The motor and wiring of a rotary indexer sit in a sheet-metal cover whose end is closed by a removable plate. This part keeps coolant out of that joint.

- Cover end: 166 x 266 outside, the two front corners rounded 5, the back corners nearly square. The flat land is 18 wide all round.
- End plate: flat 2 mm sheet of the same outline.
- Six M5 fasteners, 11.5 in from the two long edges: one pair at mid-height, the others 117 above and below.
- A metal spacer, 8 across and 2 long, on each fastener sets the gap between land and plate.
- Splashed with coolant and oil; opened now and then for service.
- 300 a year.

The sheet faces are not machined, so the seal must follow some waviness under only six fasteners. Closed-cell nitrile foam does that, and it stands up to oil and coolant.

The spacers fix the gap at 2 mm. I take 3 mm foam, which they stop at two thirds of its thickness: enough to seal, and the same each time the plate is refitted, however hard the nuts are pulled.

The frame covers the full 18 mm land. Six 8 mm holes fit round the spacers and keep the gasket from shifting. They leave 7.5 mm of foam on the wet side and 2.5 mm inside.

It is cut in one piece from sheet on a knife plotter, so there are no joints at the corners and no cutting die to buy for 300 a year. It must not be laser cut: nitrile foam is commonly blended with PVC, which gives off hydrogen chloride under the beam.

The part in FreeCAD (millimetres):

```python
"""End gasket. Closed-cell nitrile foam; spacers stop the squeeze at a third."""

import FreeCAD as App
import Part
from FreeCAD import Vector

CASE_DEPTH = 166
CASE_BOTTOM = 7
CASE_TOP = 273
SHEET = 2
BEND_R = 3
GASKET = 3
GASKET_STOP_D = 8
FRAME_WIDTH = 16
SCREW_INSET = 11.5
CASE_AT = (-CASE_DEPTH / 2, (CASE_TOP + CASE_BOTTOM) / 2)
TIE_RODS = [(y, CASE_AT[1] + v) for y in (-SCREW_INSET, SCREW_INSET - CASE_DEPTH) for v in (-117, 117)]
END_SCREWS = [(y, CASE_AT[1]) for y, _ in TIE_RODS[::2]]
END_HOLES = TIE_RODS + END_SCREWS


def case_outline(inset=0, corner=BEND_R + SHEET):
    """The cover end's outline, moved in by inset, GASKET thick. The cover's back edge is at x = 0, its bottom edge at y = 7."""
    front, low, high = inset - CASE_DEPTH, CASE_BOTTOM + inset, CASE_TOP - inset
    block = Part.makeBox(-inset - front, high - low, GASKET, Vector(front, low, 0))
    for x, radius in ((front, corner), (-inset, 1)):
        corners = [
            e for e in block.Edges
            if abs(e.CenterOfMass.x - x) < 0.01 and abs(e.CenterOfMass.z - GASKET / 2) < 0.01
        ]
        block = block.makeFillet(radius, corners)
    return block


holes = [Part.makeCylinder(GASKET_STOP_D / 2, GASKET, Vector(u, v, 0)) for u, v in END_HOLES]
gasket = case_outline().cut([case_outline(SHEET + FRAME_WIDTH, BEND_R)] + holes)

result = gasket
Part.show(result)
```
